The plate that presses on a 50 kg woven sack is smooth aluminium and would slip. Give it a gripping surface.

The plate's flat underside is 200 mm wide and 440 long; beyond that its long edges bend upward. Eight M6 countersunk screws lie flush in it, with heads 13.4 mm across. From the plate's centre they are at 15 mm to either side, and at 86 and 134 mm toward either end. Fitters must get at these screws without peeling your part off.

Pressed down with 1,250 N, it has to hold 750 N along a clean sack and 500 N along a dusty one. It will meet the cloth about a thousand times an hour, with grain dust and a trace of oil from the air line. There's little room in the gripper's mass. Yearly need: 300.

Holding 750 N with 1,250 N asks for a friction of 0.6, and 0.4 with dust. Rubber on woven cloth should give that, but both values are assumptions to be tested. NBR is chosen because it stands oil.

The sheet is 190 × 430 mm, 5 mm inside the flat on every side, so no edge lies over the bend where it could lift. Its corners are rounded by 10, as sharp ones peel first. At 2 mm it is light and shears little under load.

It is glued over its whole face. The drag of 750 N on about 80,000 mm² is only 0.01 MPa in the glue.

Eight 15 mm holes leave the screw heads open to a key with 0.8 mm all round, and the heads stay 2 mm away from the cloth. The sheet is laser-cut, so a change of outline costs nothing.

The model, in build123d:

```python
"""Press facing."""

import math
from collections import namedtuple
from build123d import *

UP = (0, 0, 1)
DOWN = (0, 0, -1)
SIDES = (1, -1)
CORNERS = [(1, 1), (-1, 1), (-1, -1), (1, -1)]
Eye = namedtuple("Eye", "x y r")  # an arc of an outline, about this centre
Cut = namedtuple("Cut", "kind up points d depth raw pitch through", defaults=(0, 0, 0, False))  # a machined feature; raw is a countersink's diameter at the surface
Folded = namedtuple("Folded", "length width t flanges holes spans radius", defaults=({}, 0))
CLEAR = {3: 3.4, 4: 4.5, 5: 5.5, 6: 6.6, 8: 9, 10: 11, 12: 13.5, 16: 17.5, 24: 26}
PRESS_Y = 110
FACING = (190, 430, 2)
PRESS_SCREWS = (15, 24)
PRESS_PLATE = Folded(200, 440, 5, {h: [(30, 30)] for h in (0, 180)}, [])
PRESS_PLATE_CUTS = {"screw holes": Cut("sink", DOWN, [(a * PRESS_SCREWS[0], s * PRESS_Y + b * PRESS_SCREWS[1], 0) for s in SIDES for a, b in CORNERS], CLEAR[6], PRESS_PLATE.t + 1, 13.44)}


def outline(corners):
    """A face from corners (x, y), rounded corners (x, y, r) and Eyes, counter-clockwise."""
    def tangent(a, b):
        ra, rb = (c.r if isinstance(c, Eye) else 0 for c in (a, b))
        p, q = Vector(*a[:2]), Vector(*b[:2])
        out = (q - p).normalized().rotate(Axis.Z, -math.degrees(math.acos((ra - rb) / (q - p).length)))
        return p + out * ra, q + out * rb

    lines = [tangent(a, b) for a, b in zip(corners, [*corners[1:], corners[0]])]
    turns = []
    for corner, (before, p), (q, after) in zip(corners, [lines[-1], *lines], lines):
        u, v = (p - before).normalized(), (after - q).normalized()
        if isinstance(corner, Eye):
            centre, sweep = Vector(*corner[:2]), math.degrees(math.atan2(u.cross(v).Z, u.dot(v))) % 360
            turns.append((p, centre + (p - centre).rotate(Axis.Z, sweep / 2), q))
        elif len(corner) > 2 and corner[2]:
            half = math.radians(u.get_angle(v)) / 2
            back = corner[2] * math.tan(half)
            turns.append((p - u * back, p + (v - u).normalized() * corner[2] * (1 / math.cos(half) - 1), p + v * back))
        else:
            turns.append((p,))
    edges = []
    for turn, following in zip(turns, [*turns[1:], turns[0]]):
        if len(turn) == 3:
            edges.append(Edge.make_three_point_arc(*turn))
        edges.append(Edge.make_line(turn[-1], following[0]))
    return Face(Wire(edges))


def oblong(w, h, r=0, x=0, y=0):
    return [(x + a * w / 2, y + b * h / 2, r) for a, b in CORNERS]


def opening(size, x, y):
    return outline(oblong(*size, 2, x, y)) if isinstance(size, tuple) else Pos(x, y) * Face(Wire.make_circle(size / 2))


def blank(corners, holes=(), windows=()):
    """A flat outline, or a disc of that diameter, less holes (x, y, size) and windows."""
    with BuildSketch() as sketch:
        add(outline(corners) if isinstance(corners, list) else opening(corners, 0, 0))
        for cutout in [*(opening(size, x, y) for x, y, size in holes), *windows]:
            add(cutout, mode=Mode.SUBTRACT)
    return sketch.face()


def plate(face, z0, z1):
    extrude(Pos(0, 0, z0) * face, z1 - z0, dir=UP)


def facing_blank():
    return blank(oblong(*FACING[:2], 10), [(x, y, 15) for x, y, _ in PRESS_PLATE_CUTS["screw holes"].points])


with BuildPart() as part:
    plate(facing_blank(), 0, FACING[2])

result = part.part
```
